- Closes the oil pump in the rear plate of a vacuum pump, and holds its suction strainer. It works inside the oil case.
- Datum: shaft axis on the rear plate's flat face; x sideways, y up (mm).
- To be covered: the 25 shaft bore; a slider slot, 6 wide, from there to x = 45 at y = 0; delivery grooves reaching x = 46 and y = 21.5; a suction groove, 5 wide, at x = 7.5 down to y = −56.5.
- An eccentric turns 0.1 behind the face.
- Relief bore, 12 wide, at x = 0, y = 76: its spring and plunger push against the lid with up to 48 N. Its spill groove, 5 wide, runs to x = 20.5 and must stay open to the case.
- Strainer: M10 × 1 thread, 4 long, at x = 7.5, y = −54.
- To be kept clear: four M8 screw heads on the same face, 13 wide, at x = ±54, y = −54 and x = ±54, y = 36.
- Delivery pressure of 3 bar on at most 1,000 mm².
- Room: 20 behind the plate. 600 a year.

A flat plate does all of this, so I laser-cut it from 5 mm S235 and grind the face toward the rear plate flat, down to 4.8 mm; with its rolled surface it could leak. Inside the oil case it needs no coating.

It is 4.8 mm thick, which takes the strainer's whole 4 mm thread and keeps its end out of the suction groove. Without that thread in the lid, the strainer would need a separate holder.

The outline follows the passages instead of the whole rear plate. It leaves 6.5 mm of sealing land above the delivery groove and 8 mm beyond its outer end. At the top it narrows: the sloping edge covers the relief bore but crosses the spill groove at about x = 12, so the groove's last 8 mm stays open to the case. Corners are rounded to 6 mm.

Oil and relief spring push with 0.3 × 1,000 + 48 = 350 N at most, under 90 N for each of the four M5 screws if shared evenly. One stands between the slider slot and the delivery groove, where the lid must stay tight on the plate.

The part in FreeCAD (millimetres):

```python
"""Oil pump lid. z points toward the rear plate, which touches the face at z = LID_T."""

import math

import FreeCAD as App
import Part
from FreeCAD import Vector

CLEAR = {3: 3.4, 4: 4.5, 5: 5.5, 6: 6.6, 8: 9}
SUCTION = (7.5, -54)
LID_T = 4.8
LID_R = 6
STRAINER_D = 10
LID = [(-22, -68), (22, -68), (54, -16), (54, 28), (22, 28), (10, 85), (-22, 85)]
LID_SCREWS = [(-13, 58), (-13, -42), (28, -22), (28, 10)]


def holes(places, d, depth):
    return [Part.makeCylinder(d / 2, depth, Vector(x, y, 0)) for x, y in places]


def outline(corners):
    """A polygon of (u, v) corners; a third number rounds that corner."""
    points = [Vector(c[0], c[1], 0) for c in corners]
    bends = []
    for i, c in enumerate(corners):
        p = points[i]
        if len(c) == 2:
            bends.append((p,))
            continue
        radius = c[2]
        back = (points[i - 1] - p).normalize()
        ahead = (points[(i + 1) % len(points)] - p).normalize()
        half = back.getAngle(ahead) / 2
        reach = radius / math.tan(half)
        middle = p + (back + ahead).normalize() * (radius / math.sin(half) - radius)
        bends.append((p + back * reach, middle, p + ahead * reach))

    edges = []
    for i, bend in enumerate(bends):
        edges.append(Part.LineSegment(bends[i - 1][-1], bend[0]).toShape())
        if len(bend) == 3:
            edges.append(Part.Arc(*bend).toShape())
    return Part.Face(Part.Wire(edges))


lid = outline([(*p, LID_R) for p in LID]).extrude(Vector(0, 0, LID_T))
for points, d in [(LID_SCREWS, CLEAR[5]), ([SUCTION], STRAINER_D)]:
    lid = lid.cut(holes(points, d, LID_T))

result = lid
Part.show(result)
```
